This pinion drives a servo's output gear and is the most heavily loaded in the train. The output gear has 41 teeth of module 0.4, shifted −0.5, at 11 mm centres; the reduction is 2.93:1 and the output torque at stall 2.16 N m. Taking the lower edge of those teeth as zero, they end at 4.0 mm. A hardened steel wheel that drives the pinion must sit between 4.7 and 6.9 mm. The pinion turns on a fixed 2 mm pin, between a gear at 0.2 mm and a bush at 7.2 mm, and wants 0.3 mm of end float. It runs in grease, and 100,000 are made yearly.

At stall the mesh carries 2.16 N m / 8.2 mm = 263 N, so the teeth must be hard. I turn the pinion from case-hardening steel, ream its 2.03 mm bore, hob it and harden it.

The reduction gives 14 teeth. Shifted by +0.5 they have strong roots, with about 1.5 mm of metal down to the bore. The length of 6.7 mm leaves the float asked for, and at least 3.5 mm of the output gear's face stays in mesh.

The driving wheel has to sit above the output gear, so the stub is at the top: 2.4 mm of the same teeth, turned down to 5.8 mm. It keys into the wheel's matching hole. The wheel is already hard, so the stub is left soft and can yield slightly as it is pressed in.

The model, in FreeCAD:

```python
"""Third pinion. z = 0 is its underside, which floats 0.2 to 0.5 mm above the lower edge of the output gear's teeth."""

import FreeCAD as App
import Part
from FreeCAD import Vector
from math import acos, cos, pi, radians, sin, tan

MESH_4 = (0.4, 14, 41, 0.5, 0.04)
PRESSURE_ANGLE = 20
PINION_BORE = 2.03
EDGE = 0.15
PINION_3 = (30, 6.7, 2.4, 5.8)


def turned(points):
    """A half section, given as (diameter, z), revolved about the z axis."""
    corners = [Vector(d / 2, 0, z) for d, z in points]
    section = Part.Face(Part.makePolygon(corners + corners[:1]))
    return section.revolve(Vector(0, 0, 0), Vector(0, 0, 1), 360)


def tip_d(module, teeth, shift):
    return module * (teeth + 2 + 2 * shift)


def root_d(module, teeth, shift):
    return module * (teeth - 2.5 + 2 * shift)


def pinion_of(mesh):
    return mesh[0], mesh[1], mesh[3]


def half_tooth(r, module, teeth, shift):
    """Half the angle that an involute tooth takes up at radius r."""
    a = radians(PRESSURE_ANGLE)
    at = acos(min(module * teeth / 2 * cos(a) / r, 1))
    return (pi / 2 + 2 * shift * tan(a)) / teeth + tan(a) - a - tan(at) + at


def polar(r, a):
    return Vector(r * cos(a), r * sin(a), 0)


def gear_outline(module, teeth, shift):
    """Spur teeth, the first on +x, drawn a little past the blank. Each involute is an arc, without the hob's root fillet"""
    root, tip = root_d(module, teeth, shift) / 2, tip_d(module, teeth, shift + 0.02) / 2
    foot = max(root, module * teeth / 2 * cos(radians(PRESSURE_ANGLE)))
    flank = [(r, half_tooth(r, module, teeth, shift)) for r in (foot, (foot + tip) / 2, tip)]
    pitch, wide = 2 * pi / teeth, flank[0][1]
    edges = []
    for a in (k * pitch for k in range(teeth)):
        up = [polar(r, a - h) for r, h in flank]
        down = [polar(r, a + h) for r, h in reversed(flank)]
        if foot > root:
            edges.append(Part.LineSegment(polar(root, a - wide), up[0]).toShape())
        edges.append(Part.Arc(*up).toShape())
        edges.append(Part.LineSegment(up[-1], down[0]).toShape())
        edges.append(Part.Arc(*down).toShape())
        if foot > root:
            edges.append(Part.LineSegment(down[-1], polar(root, a + wide)).toShape())
        edges.append(Part.Arc(*[polar(root, a + h) for h in (wide, pitch / 2, pitch - wide)]).toShape())
    return Part.Face(Part.Wire(edges))


def stub_pinion(mesh, pinion, stub_on_top=False):
    """A pinion with its teeth turned down at one end to a stub that keys it into its wheel."""
    gear, (_, length, stub_l, stub_d) = pinion_of(mesh), pinion
    section = [(PINION_BORE, EDGE), (PINION_BORE + 2 * EDGE, 0), (stub_d - 2 * EDGE, 0), (stub_d, EDGE), (stub_d, stub_l), (tip_d(*gear), stub_l), (tip_d(*gear), length),
               (PINION_BORE + 2 * EDGE, length), (PINION_BORE, length - EDGE)]
    blank = turned([(d, length - z if stub_on_top else z) for d, z in section])
    # the blank's seam lies in a tooth gap, so that no tooth is split
    blank.rotate(Vector(0, 0, 0), Vector(0, 0, 1), 180 / gear[1])
    teeth = gear_outline(*gear).extrude(Vector(0, 0, length + 2))
    teeth.translate(Vector(0, 0, -1))
    return blank.common(teeth)


result = stub_pinion(MESH_4, PINION_3, stub_on_top=True)
Part.show(result)
```
